On each side of a router's gantry a plate carries a belt reducer, whose pinion runs on a rack below the upright. Datum: pinion axis; x up, y along the rack, z outward from the upright's face.

- Upright: four M8 threads at x = 158 and 192, y = ±56. It ends at x = 89. An M6 jack screw comes down from above at y = 0, 7.5 mm out, to set the mesh by ±2 mm.
- Bearing housing: 48 mm spigot, 15 mm long; four M6 on a 60 mm circle.
- Motor posts: M6 at x = 58.6 and 130.6, y = ±58.
- Cable bracket: M6 at x = −56, y = ±22. Cable ties: M4 at x = −2, y = ±100.
- Home sensor behind: M3 at x = −33, y = 103 ± 5.25, or mirrored.
- Buffers, 40 mm across, at x = −16, z = 19, must stop the gantry 148 mm from the axis.
- Pinion force along y, at x = 16: 700 N, peak 1,450 N.
- 300 a year, one design for both sides.

Everything here bolts to one flat face or the other, so the part is a flat plate: 15 mm 6061-T6, laser-cut. Only the 48 mm seat and the slots are milled, because they locate things; the threads are tapped in a jig. The 15 mm matches the housing's spigot and leaves 4.5 mm on each side of the M6 jack thread in the top edge.

The body is 140 mm wide and runs from x = −70 to 205. At peak force the four M8 screws hold 1,450 N × 159 mm = 231 N m. They pass through slots in the plate, 9 × 14 mm and long in x, which allow ±3 mm of mesh setting.

Two arms, 52 mm wide, reach out to y = ±148 and meet the buffers. The buffers' axis lies 11.5 mm outside the plate's middle, so the arms press on them off centre; I accept that for a flat part.

Sensor holes on both arms let the same plate serve either side.

CAD program (build123d, mm):

```python
"""Y reducer plate. Slots and a jack screw set the mesh; the two arms meet the buffers."""

from math import cos, pi, radians, sin
from build123d import *

RIGHT = (1, 0, 0)
LEFT = (-1, 0, 0)
FRONT = (0, 1, 0)
UP = (0, 0, 1)
DOWN = (0, 0, -1)
CUT = Mode.SUBTRACT
CLEAR = {3: 3.4, 4: 4.5, 5: 5.5, 6: 6.6, 8: 9, 10: 11}  # clearance holes


def pair(reach, about=0):
    return (about - reach, about + reach)


def row(first, step, count):
    return tuple(first + step * k for k in range(count))


def grid(xs, ys, zs):
    """Every point of these coordinates; each is one number or several."""
    xs, ys, zs = (v if isinstance(v, (tuple, list)) else (v,) for v in (xs, ys, zs))
    return [(x, y, z) for x in xs for y in ys for z in zs]


def circle(d, count, start=0):
    return [(d / 2 * cos(a), d / 2 * sin(a)) for a in row(radians(start), 2 * pi / count, count)]


SENSOR_HOLES = grid(pair(5.25), -10, 18)
REDUCER_PLATE = 15
HOUSING_D = 48
HOUSING_CIRCLE = 60
BELT_CENTRES = 94.6
POST_HOLES = grid(pair(36, BELT_CENTRES), pair(58), 0)
Y_PLATE_X, Y_PLATE_HALF, Y_STRIKE, Y_PLATE_SLOTS = (-70, 205), 70, 148, grid((158, 192), pair(56), 0)
Y_SENSOR_AT, Y_CHAIN_BOLTS = (-23, 103), grid(-56, pair(22), 0)
Y_PLATE_TIES = grid(-2, pair(100), REDUCER_PLATE)


def frame(at, z=UP, x=None):
    """A place whose z axis points along z."""
    x = x or (RIGHT if abs(Vector(z).X) < 0.99 else FRONT)
    return Location(Plane(origin=at, x_dir=x, z_dir=z))


def carried(place, points):
    return [tuple((place * Pos(*p)).position) for p in points]


def rods(points, way, d, length, mode=Mode.ADD):
    with Locations(*[frame(p, way) for p in points]):
        Cylinder(d / 2, length, align=(Align.CENTER, Align.CENTER, Align.MIN), mode=mode)


def holes(points, way, d, depth, sink=None):
    """Holes that enter at the points; sink is a counterbore's diameter and depth."""
    rods(points, way, d, depth, CUT)
    if sink:
        rods(points, way, *sink, CUT)


def outline(points):
    """A face through (u, v) or (u, v, corner radius)."""
    with BuildSketch(mode=Mode.PRIVATE) as sketch:
        Polygon(*[p[:2] for p in points], align=None)
        for u, v, radius in (p for p in points if len(p) == 3):
            fillet(sketch.vertices().sort_by_distance((u, v, 0))[0], radius)
    return sketch.sketch


def mirrored(half):
    """A whole outline from its half at positive u."""
    return half + [(-p[0], *p[1:]) for p in half[::-1]]


def prism(axis, ends, shape, mode=Mode.ADD):
    """Extrudes an outline along an axis; its coordinates are (y, z), (x, z) or (x, y)."""
    plane = {"x": Plane.YZ.offset(min(ends)), "y": Plane.XZ.offset(-max(ends)), "z": Plane.XY.offset(min(ends))}[axis]
    extrude(plane * (outline(shape) if isinstance(shape, list) else shape), abs(ends[1] - ends[0]), dir=plane.z_dir, mode=mode)


def slots(points, width, length, turn=0):
    with BuildSketch(mode=Mode.PRIVATE) as sketch:
        with Locations(*[p[:2] for p in points]):
            SlotOverall(length, width, rotation=turn)
    return sketch.sketch


SIDES = (1, -1)  # right, left
Y_SENSORS = [frame((Y_SENSOR_AT[0], -s * Y_SENSOR_AT[1], 0), DOWN, FRONT) for s in SIDES]  # on their reducer plates


def underside(points):
    return [(x, y, 0) for x, y, _ in points]


HOUSING_HOLES = [(u, v, 0) for u, v in circle(HOUSING_CIRCLE, 4, 45)]


def reducer_seats():
    holes([(0, 0, 0)], UP, HOUSING_D, REDUCER_PLATE)
    holes(HOUSING_HOLES + POST_HOLES, UP, 6, REDUCER_PLATE)


(low, top), w, arm = Y_PLATE_X, Y_PLATE_HALF, (-42, 10)
half = [(w, low, 6), (w, arm[0], 8), (Y_STRIKE, arm[0]), (Y_STRIKE, arm[1]), (w, arm[1], 8), (w, top, 6)]
with BuildPart() as part:
    prism("z", (0, REDUCER_PLATE), [(p[1], p[0], *p[2:]) for p in mirrored(half)])
    reducer_seats()
    prism("z", (0, REDUCER_PLATE), slots(Y_PLATE_SLOTS, CLEAR[8], CLEAR[8] + 5), CUT)
    holes([(top, 0, REDUCER_PLATE / 2)], LEFT, 6, 22)
    holes(Y_CHAIN_BOLTS, UP, 6, REDUCER_PLATE)
    holes(Y_PLATE_TIES, DOWN, 4, REDUCER_PLATE)
    holes([p for place in Y_SENSORS for p in carried(place, underside(SENSOR_HOLES))], UP, 3, 10)

result = part.part
```
